We need the plate that joins a lifting post to its guides. Sizes are from the middle of the plate, sideways and up.

The post is a 250 mm square tube with corners rounded to 10 mm, welded to the plate's back from −219 upward past the top. In front are four guide blocks, 70 mm wide, at ±162 sideways and −156 and +154 up. Each takes four M8 screws at ±28.5 and ±22.5, put in from the post's side. A ball nut's bracket, 64 mm wide, sits in front at −161 with four M10 at ±20 and ±10.

At each end of travel the plate's edge, at ±219, meets rubber buffers at ±70. They stand 20 mm proud of a fixed steel plate that reaches ±205. Steel must meet steel once the rubber has given 5 mm.

Arm and ball nut together put 1.7 kN m on the blocks. Blocks and bracket need true faces after welding. Quantity: 300 a year.

Welding will pull the plate, so its accuracy must come afterwards. I laser-cut it from 15 mm S235, weld it to the post, then mill the four block seats and the bracket's seat 1 mm deep in one set-up.

Four ears reach ±200 mm to carry the blocks. The M8 heads sit beside the post with 2 mm to spare. Each block pulls with 1.7 × 10⁶/(2 × 310) = 2.7 kN, 47 mm out from the edge of the post's flat face, which ends at ±115 mm. There the ear is 113 mm high and still 15 mm thick, as the milled seat starts at ±127 mm, so that is about 30 MPa.

Between the ears the plate narrows to ±105 mm, inside the post's flat face, which leaves a ledge for a weld along each side. A lug at mid-height reaches ±150 mm. Its holes at ±138 mm pin the weldment in the milling cradle, clear of the post.

At each corner a horn, 20 mm wide, stands 15 mm beyond the edge. With 20 mm buffers it lands after 5 mm of squeeze.

CAD program (build123d, mm):

```python
"""Carriage. x runs sideways and y up, with the plate's middle at y = 486; its back, welded to the post, lies on z = 0."""

from functools import cache
from build123d import *

CLEAR = {3: 3.4, 4: 4.5, 5: 5.5, 6: 6.6, 8: 9, 10: 11, 12: 13.5}


def grid_of(xs, ys):
    return [(x, y) for x in xs for y in ys]


def moved(points, by):
    return [(x + by[0], y + by[1]) for x, y in points]


def both(value):
    return (-value, value)


COLUMN_LOW = 267
CARRIAGE_T, CARRIAGE_HALF, CARRIAGE_TOP, SEAT_CUT = 15, 200, 705, 1
RAIL_Y = 162
SEAT_PLAY = 0.1
BLOCK_W = 70
BLOCK_Z = (330, 640)
BLOCK_HOLES = grid_of(both(28.5), both(22.5))
NUT_Z = 305
NUT_BLOCK = (64, 40, 36)
BRACKET_SCREWS = grid_of(both(20), both(10))
HORN_W, HORN_H = 20, 15  # steel stops on the carriage, which land when the buffers have given a quarter
CARRIAGE_MID = (COLUMN_LOW + CARRIAGE_TOP) / 2
UP = (Align.CENTER, Align.CENTER, Align.MIN)
CUT = Mode.SUBTRACT


def disc(d, z0, z1, mode=Mode.ADD, at=((0, 0),)):
    with Locations(*[(x, y, z0) for x, y in at]):
        Cylinder(d / 2, z1 - z0, align=UP, mode=mode)


def block(xs, ys, zs, mode=Mode.ADD):
    with Locations((min(xs), min(ys), min(zs))):
        Box(abs(xs[1] - xs[0]), abs(ys[1] - ys[0]), abs(zs[1] - zs[0]), align=Align.MIN, mode=mode)


def outline(*points, plane=Plane.XZ):
    with BuildSketch(plane) as sketch:
        with BuildLine():
            Polyline(*points, close=True)
        make_face()
    return sketch.sketch


def plate(points, thickness):
    extrude(outline(*points, plane=Plane.XY), thickness, dir=(0, 0, 1))


BRACKET_HOLES = moved(BRACKET_SCREWS, (0, NUT_Z + NUT_BLOCK[1] / 2))
CARRIAGE_HOLES = [(y + u, z + v) for y in both(RAIL_Y) for z in BLOCK_Z for u, v in BLOCK_HOLES]
BLOCK_SHOULDER, BRACKET_SEAT = RAIL_Y - BLOCK_W / 2 - SEAT_PLAY, NUT_BLOCK[0] / 2 + 2
CARRIAGE_WAIST, CARRIAGE_EAR, CARRIAGE_LUG = 105, 113, (150, 36)
CARRIAGE_PINS = moved(grid_of(both(138), both(24)), (0, CARRIAGE_MID))  # beside the column; they hold the weldment in the milling cradle


def carriage_outline():
    end, (reach, half) = CARRIAGE_TOP - CARRIAGE_MID, CARRIAGE_LUG
    quarter = [(reach, half), (CARRIAGE_WAIST, half), (CARRIAGE_WAIST, end - CARRIAGE_EAR), (CARRIAGE_HALF, end - CARRIAGE_EAR),
               (CARRIAGE_HALF, end + HORN_H), (CARRIAGE_HALF - HORN_W, end + HORN_H), (CARRIAGE_HALF - HORN_W, end)]
    side = [(y, -z) for y, z in reversed(quarter)] + quarter
    return moved(side + [(-y, z) for y, z in reversed(side)], (0, CARRIAGE_MID))


@cache
def make_carriage():
    with BuildPart() as carriage:
        plate(carriage_outline(), CARRIAGE_T)
        reach, cut = CARRIAGE_TOP + HORN_H - CARRIAGE_MID, (CARRIAGE_T - SEAT_CUT, CARRIAGE_T)
        for side, end in grid_of(both(1), both(1)):
            block((side * BLOCK_SHOULDER, side * CARRIAGE_HALF), (CARRIAGE_MID + end * 2 * CARRIAGE_LUG[1], CARRIAGE_MID + end * reach), cut, CUT)
        block(both(BRACKET_SEAT), (CARRIAGE_MID - reach, CARRIAGE_MID + reach), cut, CUT)
        disc(CLEAR[10], 0, CARRIAGE_T, CUT, BRACKET_HOLES)
        disc(CLEAR[8], 0, CARRIAGE_T, CUT, CARRIAGE_HOLES)
        disc(CLEAR[6], 0, CARRIAGE_T, CUT, CARRIAGE_PINS)
    return carriage.part


result = make_carriage()
```
